This part carries a work table on one guide rail and reaches round a fixed dust cover. Datum: table's middle; z = 0 is the belt clamp's top.

- Two guide blocks, 44 mm wide, tops at z = -1.5, centres (-30, ±39), M5 threads on 32 x 36 mm.
- Table: underside at z = 21.5. Screws M5 at (±67, ±50); 5 mm pins at (-67, -20) and (67, 35).
- Cover: 120 mm wide, from z = 10.2 to 17.7, passes through lengthwise.
- Belt clamp: M4 threads at (33, -13) and (33, -2). Sensor flag: M3 screws from below at (6, -10) and (12.5, -10).
- Buffers meet its ends at y = -74.5 and 80.5, x = -30.
- An 8 mm motor shaft, tip at z = 0, comes in from the rear at x = 25 until its axis is at y = 45.
- Load: 10 kg on the table, and up to 100 N on one side in use.
- 600 a year.

The cover decides the shape: a floor below it and an ear at each side up to the table. I mill it from 6061 in two set-ups and anodise it black.

The floor is 9 mm thick, which leaves 1.2 mm under the cover's skirts. The channel is 124 mm wide, 2 mm clear on each side. Each ear is 10 mm wide, enough for M5 threads and pins on x = ±67.

The far ear hangs 75 mm from the guide blocks' edge. With 100 N there, a floor 155 mm long and 9 mm thick bends by 100 x 75³ / (3 x 69,000 x 9,416) = 0.02 mm.

A 1.5 mm raised pad meets the lower guide blocks. M5 heads sink below the floor. A groove 2 mm deep and 14 mm wide, 45 mm long from the rear edge, passes over the motor shaft. The pin holes are staggered, so the table fits one way round only.

The model, in FreeCAD:

```python
"""Saddle."""

from math import radians, tan
import FreeCAD as App
import Part
from FreeCAD import Vector


def grid(wide, long, u=0, v=0):
    """The four corners of a hole pattern about (u, v)."""
    return [(u + a * wide / 2, v + b * long / 2) for b in (-1, 1) for a in (-1, 1)]


PITCH = {3: 0.5, 4: 0.7, 5: 0.8, 6: 1, 8: 1.25}
CLEAR = {3: 3.4, 4: 4.5, 5: 5.5, 8: 9}
COUNTERBORE = {3: 6.5, 4: 8, 5: 9.5, 8: 14}
DOWEL_PRESS = 4.98
LEAD_IN = 0.4
GUIDES = {  # profile guides: rail width, height, screw, counterbore depth; block width, length, height, screw, holes
    "HG20": (20, 17.5, 5, 8.5, 44, 77, 30, 5, grid(32, 36)),
    "HG15": (15, 15, 4, 5.5, 34, 61, 28, 4, grid(26, 26)),
    "EG15": (15, 12.5, 4, 5.5, 34, 40, 24, 4, [(-13, 0), (13, 0)]),
    "MGN12": (12, 8, 3, 4.5, 27, 45, 13, 3, grid(20, 20)),
}
BLOCK_GRIP = {"HG20": 4.5, "HG15": 5.5, "EG15": 5, "MGN12": 5}  # metal under the screws' heads, so that their tips stay clear
BED_SEAT = 1.5  # how far the guide blocks' tops lie below z = 0, and so the pad's height
CLAMP_TOP_HOLES = [(8, -5.5), (8, 5.5)]
FLAG_SPOT = (-5.5, 32)
FLAG_HOLES = [(-7, 0), (-13.5, 0)]
BUFFER_L = 10
Y_ENDS = (141, 673)
TABLE_Y = 238
TABLE_SIZE = (150, 240)
TABLE_HOLES = grid(134, 100)
TABLE_DOWELS = [(-67, -20), (67, 35)]  # staggered, so that the table seats one way round only
BIT_Y, OVERRUN = 450, 3  # the buffers stand OVERRUN beyond the working stroke
Y_TRAVEL = BIT_Y - TABLE_Y + TABLE_SIZE[1] / 2  # brings the table's front edge under the bit
Y_RANGE = (-OVERRUN, Y_TRAVEL + OVERRUN)
END_T = 9.5
SADDLE_W, SADDLE_T, SADDLE_H, SADDLE_EAR = 144, 9, 21.5, 10
SADDLE_Y = (Y_ENDS[0] + END_T + BUFFER_L - TABLE_Y - Y_RANGE[0], Y_ENDS[1] - END_T - BUFFER_L - TABLE_Y - Y_RANGE[1])  # its ends, from the table's middle
Y_RAIL_X = -30
Y_BLOCKS = (-39, 39)
Y_BELT_X = 25
Y_MOTOR = 618
Y_FLAG = -10
Y_CLAMP = Y_MOTOR - 387.5  # the clamp's ribs lie between the belt's teeth
DOWN = Vector(0, 0, -1)


def top(z, points):
    return [Vector(x, y, z) for x, y in points]


def shift(points, u, v):
    return [(a + u, b + v) for a, b in points]


def sunk(spots, depth):
    return [spot + DOWN * depth for spot in spots]


def drill(part, spots, d, depth, point=False):
    for spot in spots:
        part = part.cut(Part.makeCylinder(d / 2, depth, spot, DOWN))
    if point:
        for spot in sunk(spots, depth):
            part = part.cut(Part.makeCone(d / 2, 0, d / 2 / tan(radians(59)), spot, DOWN))
    return part


def tap(part, spots, m, depth, blind=False):
    part = drill(part, spots, m, depth)
    if blind:
        part = drill(part, spots, round(m - PITCH[m] + 0.01, 1), depth + 2.5 * PITCH[m], point=True)
    return part


def counterbore(part, spots, m, depth, sink):
    part = drill(part, spots, CLEAR[m], depth)
    return drill(part, spots, COUNTERBORE[m], sink)


def bevel(part, spots, d, width=LEAD_IN):
    for spot in spots:
        part = part.cut(Part.makeCone(d / 2 + width, d / 2, width, spot, DOWN))
    return part


def seat(part, spots, d, depth):
    """A reamed or bored fit with its lead-in."""
    part = drill(part, spots, d, depth)
    return bevel(part, spots, d)


def dowel_hole(part, spots, d, depth):
    part = seat(part, spots, d, depth)
    return drill(part, spots, round(d - 0.2, 1), depth + 1, point=True)


def block(x0, x1, y0, y1, z0, z1):
    return Part.makeBox(x1 - x0, y1 - y0, z1 - z0, Vector(x0, y0, z0))


def window(x, y, long, radius, depth):
    """A round-ended slot along y, upwards from z = 0."""
    straight = long / 2 - radius
    a = Vector(x - radius, y - straight, 0)
    b = Vector(x + radius, y - straight, 0)
    c = Vector(x + radius, y + straight, 0)
    d = Vector(x - radius, y + straight, 0)
    wire = Part.Wire([
        Part.Arc(a, Vector(x, y - long / 2, 0), b).toShape(),
        Part.LineSegment(b, c).toShape(),
        Part.Arc(c, Vector(x, y + long / 2, 0), d).toShape(),
        Part.LineSegment(d, a).toShape(),
    ])
    return Part.Face(wire).extrude(Vector(0, 0, depth))


Y_SENSOR = (Y_BELT_X + FLAG_SPOT[0], TABLE_Y + Y_FLAG)
SADDLE_BLOCK_HOLES = [p for y in Y_BLOCKS for p in shift(GUIDES["HG20"][8], Y_RAIL_X, y)]
SADDLE_CLAMP_HOLES = shift(CLAMP_TOP_HOLES, Y_BELT_X, Y_CLAMP - TABLE_Y)


def make_saddle():
    gap, pad = SADDLE_W / 2 - SADDLE_EAR, GUIDES["HG20"][4] / 2
    part = block(-SADDLE_W / 2, SADDLE_W / 2, *SADDLE_Y, 0, SADDLE_H)
    part = part.cut(block(-gap, gap, *SADDLE_Y, SADDLE_T, SADDLE_H))  # the cover passes through here
    part = part.fuse(block(Y_RAIL_X - pad, Y_RAIL_X + pad, *SADDLE_Y, -BED_SEAT, 0)).removeSplitter()  # sits on the guide blocks
    part = part.cut(window(Y_BELT_X, SADDLE_Y[1], 90, 7, 2))  # passes over the motor's shaft
    part = counterbore(part, top(SADDLE_T, SADDLE_BLOCK_HOLES), 5, SADDLE_T + BED_SEAT, SADDLE_T + BED_SEAT - BLOCK_GRIP["HG20"])
    part = counterbore(part, top(SADDLE_T, SADDLE_CLAMP_HOLES), 4, SADDLE_T, SADDLE_T - BLOCK_GRIP["HG15"])
    part = tap(part, top(SADDLE_T, shift(FLAG_HOLES, Y_SENSOR[0], Y_FLAG)), 3, SADDLE_T)
    part = tap(part, top(SADDLE_H, TABLE_HOLES), 5, 11, blind=True)
    part = dowel_hole(part, top(SADDLE_H, TABLE_DOWELS), DOWEL_PRESS, 8)
    return part


result = make_saddle()
Part.show(result)
```
